- Parts the outer rings of two ball bearings in a drone motor, and passes the lower bearing's share of the rotor's pull on to the upper outer ring.
- Both bearings are 12 x 24 x 6 mm, in one straight 24 mm bore. The gap between them is 16 mm.
- Their seals are 21.4 mm across and lie 0.3 mm below the rings' faces.
- Inside turns a second spacer, 15 mm across and also 16 mm long, between the inner rings.
- Axial load: up to 150 N. The spacer itself does not turn.
- It is dropped in by hand during assembly.
- 18,000 a year.

This is a plain ring, so I turn it from 6061 tube, facing one end and parting it off at 16 mm. Its length should match the inner spacer's, so that neither pair of rings is forced out of line.

The outside is 23.9 mm, which drops into the 24 mm bore without a press. The bore is 21 mm. The end face then bears on the outer ring beyond the 21.4 mm seal, and the small overlap misses the seal because that is recessed. It also leaves 3 mm all round the turning inner spacer.

The wall is 1.45 mm, with 102 mm² of section, so 150 N gives only 1.5 MPa. Strength does not decide anything here; I use aluminium for its low mass.

The part in OpenSCAD (millimetres):

```openscad
// Bearing spacer.

$fn = 96;

BEARING_W = 6;
LOWER_BEARING_Z = 3;
UPPER_BEARING_Z = 25;
SPACER_D = 23.9;
SPACER_BORE = 21;
SPACER_L = UPPER_BEARING_Z - LOWER_BEARING_Z - BEARING_W;

linear_extrude(SPACER_L)
    difference() {
        circle(d = SPACER_D);
        circle(d = SPACER_BORE);
    }
```
